The hull halves of a buoy are hollow HDPE mouldings filled with foam. Bolts cross them through holes drilled after moulding, which open the hollow to the sea. A liner must close each hole again.

- Hole: 22 across, through 52 of hull, give or take 0.5, with two walls and foam between.
- A steel sleeve, 16 outside, slides through the liner and must stay free.
- On the outer face a washer, at most 17 bore and at least 28 outside, presses with up to 1,600 N for years.
- The joint to both walls must be watertight for the hull's life, through heat and cold.
- The inner end may not stand out of the hull's mating face.
- 200 a year.

HDPE hardly takes glue, but it welds to itself, so the liner is HDPE too. At 200 a year it is drilled and turned from rod and parted off.

The tube is 21.7 outside, which enters the 22 hole freely, and 52 long, so it ends within 0.5 of the mating face, where it can be welded and trimmed. The bore of 16.3 leaves the sleeve 0.3 of play. That makes a wall of 2.7.

A head, 28 across and 2 thick, stops the liner at the outer face, gives a ring to spin-weld and takes the washer. Its bearing area inside the washer is about 380 mm², so 1,600 N presses it with 4.2 MPa, low enough for a plastic that creeps. A 0.5 countersink in the head guides the sleeve in, and a 0.5 chamfer on the far end guides the liner.

The hull's hole is drawn plain, and in it the far end is not surely watertight: only the 0.5 chamfer holds weld below the mating face, and where the liner stands out by 0.5, trimming takes that too. The hull's designer is therefore asked to have each hole countersunk at the mating face before the liner goes in, 3 deep at 45 degrees and so 28 across. The hull's wall, 6 at its thinnest, has room for that. The groove is filled with hot air and rod, and trimmed flush. Even where the liner ends 0.5 short and its chamfer takes another 0.5, 2 of weld stays along the tube.

CAD program (FreeCAD, mm):

```python
"""Ear liner."""

import FreeCAD as App
import Part
from FreeCAD import Vector

EAR_Y = 56  # from the buoy's middle plane to the hull's outer face at the hole
EAR_BORE = 22  # the hull's hole, drawn plain; it still needs a countersink at the mating face, 28 across, for the far end's weld
LINER_D, LINER_BORE, LINER_HEAD, LINER_CHAMFER = EAR_BORE - 0.3, 16.3, (28, 2), 0.5
KEEL_T = 8  # gap between the two hull halves, half of it on each side of the middle plane
LINER_L = EAR_Y - KEEL_T / 2

head = Part.makeCylinder(LINER_HEAD[0] / 2, LINER_HEAD[1])
body = Part.makeCylinder(LINER_D / 2, LINER_L, Vector(0, 0, -LINER_L))
liner = head.fuse(body).removeSplitter()
liner = liner.makeChamfer(LINER_CHAMFER, [e for e in liner.Edges if e.BoundBox.ZMax < -LINER_L + 0.01])

bore = Part.makeCylinder(LINER_BORE / 2, LINER_L + LINER_HEAD[1], Vector(0, 0, -LINER_L))
countersink = Part.makeCone(
    LINER_BORE / 2,
    LINER_BORE / 2 + LINER_CHAMFER,
    LINER_CHAMFER,
    Vector(0, 0, LINER_HEAD[1] - LINER_CHAMFER),
)
liner = liner.cut(bore).cut(countersink)

result = liner
Part.show(result)
```
